- Job: cap the front crossbeam of a tracked mower, and give the engine cover's apron a clean face to bolt against.
- Datum: the crossbeam's top front edge, on the centre line.
- Crossbeam: 30 mm square. M6 threads in its top, 260 either side and 15 back; M6 threads in its front, 150 either side and 15 down. The apron's bolts use the front pair and pass through this piece.
- Side walls: 610 mm apart outside. Their top flanges begin 32 mm back.
- Load: brush and saplings pushed against the front.
- Environment: wet grass, stones and sun.
- Quantity: 300 a year.

Two faces at a right angle need covering, so this is an angle with a single fold. I use 2 mm DC01, thick enough to shrug off brush, laser-cut and painted red.

The top leg reaches 31 mm back and stops 1 mm short of the wall flanges. The front leg hangs 38 mm below the beam's top, so it hides the beam and ends 8 mm under it. At 610 mm long the rail also covers both walls' front corners.

Two 6.6 mm holes in the top hold it by itself, so it stays put when the engine cover comes off. Two more in front let the apron's bolts through to the beam. There is also a 4.5 mm hole near each end.

The model, in OpenSCAD:

```openscad
// Nose rail, drawn where it sits on the mower: x forward, y to the left, z up from the ground.
//
// The brief's datum, the crossbeam's top front edge on the centre line, is at (470, 0, 305).

$fn = 96;

SIDES = [-1, 1];  // right, left
CLEAR = [[4, 4.5], [6, 6.6]];
WALL_Y = 305;
WALL_TOP = 305;
WALL_FRONT = 470;
CROSS_TUBE = [30, 3];
CROSS_X = WALL_FRONT - CROSS_TUBE[0] / 2;
CROSS_Z = WALL_TOP - CROSS_TUBE[0] / 2;
NOSE_BOLT_Y = 260;
APRON_BOLT_Y = 150;
NOSE_T = 2;
NOSE_DROP = 40;

top = WALL_TOP + NOSE_T;
front = WALL_FRONT + NOSE_T;

// Points on a circle, from angle a0 to a1.
function arc(centre, r, a0, a1, steps = $fn / 4) =
    [for (i = [0 : steps])
        let (a = a0 + (a1 - a0) * i / steps)
        centre + r * [cos(a), sin(a)]];

// The section (x, z) of the folded sheet, with an inside bend radius r.
module strip(t, r) {
    bend = [front - t - r, top - t - r];
    polygon(concat(
        [[WALL_FRONT - 31, top]],
        arc(bend, r + t, 90, 0),
        [[front, top - NOSE_DROP], [front - t, top - NOSE_DROP]],
        arc(bend, r, 0, 90),
        [[WALL_FRONT - 31, top - t]]
    ));
}

// Through holes in sheet, along z unless turned.
module holes(places, d, turn = [0, 0, 0], reach = 8) {
    for (p = places)
        translate(p)
            rotate(turn)
                cylinder(d = d, h = 2 * reach, center = true);
}

difference() {
    rotate([90, 0, 0])
        linear_extrude(height = 2 * WALL_Y, center = true)
            strip(NOSE_T, NOSE_T);

    holes([for (s = SIDES) [CROSS_X, s * NOSE_BOLT_Y, top]], lookup(6, CLEAR));
    holes([for (s = SIDES) [CROSS_X - 6, s * (WALL_Y - 12), top]], lookup(4, CLEAR));
    holes([for (s = SIDES) [front, s * APRON_BOLT_Y, CROSS_Z]], lookup(6, CLEAR), turn = [0, 90, 0]);
}
```
